The last pinion of a servo drives the output gear: 35 teeth, module 0.7, 20 degrees, profile shift -0.3, at 16.48 mm between centres, lying 0 to 5 mm above the pinion's lower end. Its driving wheel is hardened steel with a ground 6.9 mm bore and lies 5.8 to 8.3 mm above the same end; both turn as one on a fixed, greased 3 mm pin at about 150 rpm. At stall 1.2 N m passes through, often with shocks from the linkage, and 20,000 a year are needed.

This pinion carries the highest tooth force in the train: 1,200 / 4.2 = 290 N before friction. Case-hardened 16MnCr5 gives hard flanks over a tough core that takes shocks.

The centre distance leaves 12 teeth. They need a shift of at least (17 - 12) / 17 = 0.29 module against undercut, and 0.3 also matches the gear. The root circle is 7.07 mm, which leaves 2 mm of metal around the pin.

The wheel's bore is too hard for a knurl. The stub is therefore plain, ground to 6.94 mm for 0.04 mm of interference, and 2.5 mm long to fill the wheel. Being smaller than the root circle, it lets the hob run out, and the tooth ends seat against the wheel.

The teeth are 5.8 mm long, so they cover the output gear's full width up to the wheel. The bore is 3.04 mm, with room to close a little under the press fit.

The model, in OpenSCAD:

```openscad
// Third pinion, drawn upside down: z = 0 is the stub's end, which is its upper end in the servo.

$fn = 96;
eps = 0.01;

LAST_SHIFT = 0.3;
BACKLASH = 0.02;
MODULE = 0.7;
TEETH = 12;
PRESSURE = 20;
FACE_1 = 1.6;  // wheels' widths
FACE_2 = 2;
FACE_3 = 2.5;
FACE_4 = 5;
EDGE = 0.2;
FAST_GAP = 0.9;  // over wheel 1
GEAR_GAP = 0.8;  // between the other gears, each resting on its thrust face
WHEEL_1_Z = 33.6;
WHEEL_2_Z = WHEEL_1_Z + FACE_1 + FAST_GAP;
PINION_3_Z = WHEEL_2_Z + FACE_2 + GEAR_GAP;
OUTPUT_Z = PINION_3_Z;
WHEEL_3_Z = OUTPUT_Z + FACE_4 + GEAR_GAP;
TRAIN_TOP = WHEEL_3_Z + FACE_3;
PINION_3_L = TRAIN_TOP - PINION_3_Z;
STUB_3 = 6.9;
GROUND_PRESS = 0.04;  // wheel 3's bore is too hard for a knurl, so bore and stub are ground to this interference
PIN_BORE = 3.04;  // the gears run on the pins; the bore leaves room for the stub, which closes as its wheel is pressed on

tip_d = MODULE * (TEETH + 2 + 2 * LAST_SHIFT);
root_d = MODULE * (TEETH - 2.5 + 2 * LAST_SHIFT);

DEG = 180 / PI;

function at(r, a) = r * [cos(a), sin(a)];
function involute(a) = tan(a) * DEG - a;

// Half a tooth's angle at radius r.
function half(r) =
    let (base = MODULE * TEETH * cos(PRESSURE) / 2)
    (90 + (2 * LAST_SHIFT * tan(PRESSURE) - BACKLASH / MODULE) * DEG) / TEETH
        + involute(PRESSURE) - involute(acos(min(base / r, 1)));

// An involute tooth's flank as points from root to tip; the tooth points along +x.
function flank() =
    let (
        root = root_d / 2,
        foot = root + 0.4 * MODULE,
        // the root's fillet: radius, and width added
        rounding = [[root, 0.28 * MODULE], [root + 0.12 * MODULE, 0.12 * MODULE]],
        sides = concat(rounding, [for (k = [0:3]) [foot + (tip_d / 2 - foot) * k / 3, 0]])
    )
    [for (s = sides) at(s[0], half(s[0]) + s[1] / s[0] * DEG)];

// Divided differences of points p at parameters t.
function diff2(p, t, a, b) = (p[b] - p[a]) / (t[b] - t[a]);
function diff3(p, t, a, b, c) = (diff2(p, t, b, c) - diff2(p, t, a, b)) / (t[c] - t[a]);
function diff4(p, t, a, b, c, d) = (diff3(p, t, b, c, d) - diff3(p, t, a, b, c)) / (t[d] - t[a]);

// Slope at point a of the cubic through four points.
function end_slope(p, t, a, b, c, d) =
    diff2(p, t, a, b)
        + diff3(p, t, a, b, c) * (t[a] - t[b])
        + diff4(p, t, a, b, c, d) * (t[a] - t[b]) * (t[a] - t[c]);

function chord_length(p, i) = i == 0 ? 0 : chord_length(p, i - 1) + norm(p[i] - p[i - 1]);

// Relaxes the inner slopes m until the curvature is continuous.
function slopes(p, t, m, rounds = 40) =
    rounds == 0 ? m :
    slopes(p, t, [
        for (i = [0:len(p) - 1])
            i == 0 || i == len(p) - 1 ? m[i] :
            let (a = t[i] - t[i - 1], b = t[i + 1] - t[i])
            (3 * (b * diff2(p, t, i - 1, i) + a * diff2(p, t, i, i + 1))
                - b * m[i - 1] - a * m[i + 1]) / (2 * (a + b))
    ], rounds - 1);

// A cubic spline through points p, in steps per span.
function spline(p, steps = 8) =
    let (
        n = len(p) - 1,
        t = [for (i = [0:n]) chord_length(p, i)],
        start = end_slope(p, t, 0, 1, 2, 3),
        end = end_slope(p, t, n, n - 1, n - 2, n - 3),
        m = slopes(p, t, [for (i = [0:n]) i == 0 ? start : i == n ? end : [0, 0]])
    )
    concat([
        for (i = [0:n - 1], k = [0:steps - 1])
            let (u = k / steps, v = 1 - u, h = t[i + 1] - t[i])
            (1 + 2 * u) * v * v * p[i] + u * v * v * h * m[i]
                + u * u * (3 - 2 * u) * p[i + 1] - u * u * v * h * m[i + 1]
    ], [p[n]]);

// Points between the ends of an arc.
function arc(r, from, to, steps = 4) =
    [for (i = [1:steps - 1]) at(r, from + (to - from) * i / steps)];

function turn(p, a) = [p[0] * cos(a) - p[1] * sin(a), p[0] * sin(a) + p[1] * cos(a)];

// The gear's outline.
module toothed() {
    pitch = 360 / TEETH;
    falling = spline(flank());
    last = len(falling) - 1;
    tip_a = atan2(falling[last][1], falling[last][0]);
    root_a = atan2(falling[0][1], falling[0][0]);
    tooth = concat(
        [for (p = falling) [p[0], -p[1]]],
        arc(tip_d / 2, -tip_a, tip_a),
        [for (i = [last:-1:0]) falling[i]],
        arc(root_d / 2, root_a, pitch - root_a)
    );
    polygon([for (k = [0:TEETH - 1], p = tooth) turn(p, k * pitch)]);
}

// A round body from its half section of (diameter, z) points.
module turned(profile) {
    rotate_extrude()
        polygon([for (p = profile) [p[0] / 2, p[1]]]);
}

module bore_with_lead(diameter, length) {
    wide = diameter + 2 * (EDGE + eps);
    turned([
        [0, -eps], [wide, -eps], [diameter, EDGE],
        [diameter, length - EDGE], [wide, length + eps], [0, length + eps]
    ]);
}

module pinion(length, stub_d, stub_l, press) {
    d = stub_d + press;
    difference() {
        union() {
            turned([
                [0, 0], [d - 2 * EDGE, 0], [d, EDGE],
                [d, stub_l + eps], [0, stub_l + eps]
            ]);
            translate([0, 0, stub_l])
                linear_extrude(height = length - stub_l)
                    toothed();
        }
        bore_with_lead(PIN_BORE, length);
    }
}

pinion(PINION_3_L, STUB_3, FACE_3, GROUND_PRESS);
```
